A robot's battery has to come out through the open underside of its hull, and this tray carries it. The pack is 68 long, 112 wide and 38 high, and weighs 0.6 kg. It is held by two hook-and-loop strips, each 20 wide and 2 thick, running across the hull 25 apart.

Measure x rearward from the front axle and z up from the floor. The pack occupies x 31 to 99, with its underside at z 41. The hull walls' inner faces are 138 apart; M3 screws come through them from outside at (49, 45) and (90, 45).

Ahead, a fixed plate with its top at z 39 ends at x 38.5, under the pack's front edge. Wheel nuts, 9.2 across corners, stand inside the walls at (28.5, 22.6) and (117.5, 22.6). The tray must get past them with the pack on it. We build 2,000 robots a year for classrooms.

The way out sets the length. The pack overlaps the fixed plate by 7.5 mm, so tray and pack must slide back by more than that before they drop. A 59 mm tray, from x 40 to 99, can slide back 9 mm to x 108. The rear nuts begin at x 112.9, so it falls clear of them. Sideways it needs play too: at 138 mm wide between walls 138 mm apart, a bend slightly out would jam it. So it is 137.5 mm wide over the flanges. That leaves 0.25 mm a side, enough for a flange that leans out by 1°, about 0.2 mm at its top; the screws then draw the walls in.

It is a laser-cut channel of 2 mm aluminium 5052-H32 with a 14 mm flange bent up at each end. The flanges meet the walls, and their 4.2 mm holes take pressed-in M3 nuts, so the screws need no hand inside. The holes' edges lie only 1.9 mm above the bend, not the usual two sheet thicknesses (4 mm), and bending pulls a hole out of round there. So they are laser-cut at 3.5 mm and drilled to 4.2 mm after bending, four in each tray. The model shows them finished, so in the flat pattern unfolded from it for the laser they must be reduced to 3.5 mm. The web's top is at z 39, which leaves the 2 mm for the strips.

Three rows of 3 mm slots lighten the web. They are spaced 25 mm apart, which leaves two plain lands 22 mm wide for the 20 mm strips.

The part in CadQuery (millimetres):

```python
"""Battery tray. x runs rearward from its front edge (x 40 on the robot), y across from the hull's middle, z up from its underside (z 37 on the robot)."""

import cadquery as cq

SHEET, BEND_R = 2, 2
CLINCH_HOLE = 4.2  # finished size: laser-cut at 3.5, drilled after bending
HULL_Y = 71
INNER_Y = HULL_Y - SHEET
SIDE_PLAY = 0.25  # on each side, so that the tray slides between the walls
FLANGE_Y = INNER_Y - SIDE_PLAY
CORNER_R, SLOT_W = 2, 3
FLANGE_HOLE = 8
TRAY_L = 59
TRAY_DEPTH = 14
TRAY_SCREWS = (9, 50)
TRAY_SLOTS = (4.5, 29.5, 54.5)
CROSS_SLOT_L, CROSS_SLOT_Y = 48, 31

inside = (
    cq.Workplane("XY", origin=(0, 0, SHEET))
    .box(TRAY_L, 2 * (FLANGE_Y - SHEET), TRAY_DEPTH, centered=(False, True, False))
    .edges("|X and <Z")
    .fillet(BEND_R)
)

slots = (
    cq.Workplane("XY")
    .pushPoints([(x, side * CROSS_SLOT_Y) for x in TRAY_SLOTS for side in (-1, 1)])
    .slot2D(CROSS_SLOT_L, SLOT_W, 90)
    .extrude(SHEET)
)

holes = (
    cq.Workplane("XZ")
    .pushPoints([(x, FLANGE_HOLE) for x in TRAY_SCREWS])
    .circle(CLINCH_HOLE / 2)
    .extrude(HULL_Y, both=True)
)

plate = (
    cq.Workplane("XY")
    .box(TRAY_L, 2 * FLANGE_Y, TRAY_DEPTH, centered=(False, True, False))
    .edges("|X and <Z")
    .fillet(SHEET + BEND_R)
    .cut(inside)
    .edges("|Y and >Z")
    .fillet(CORNER_R)
    .cut(slots)
    .cut(holes)
)

result = plate
```
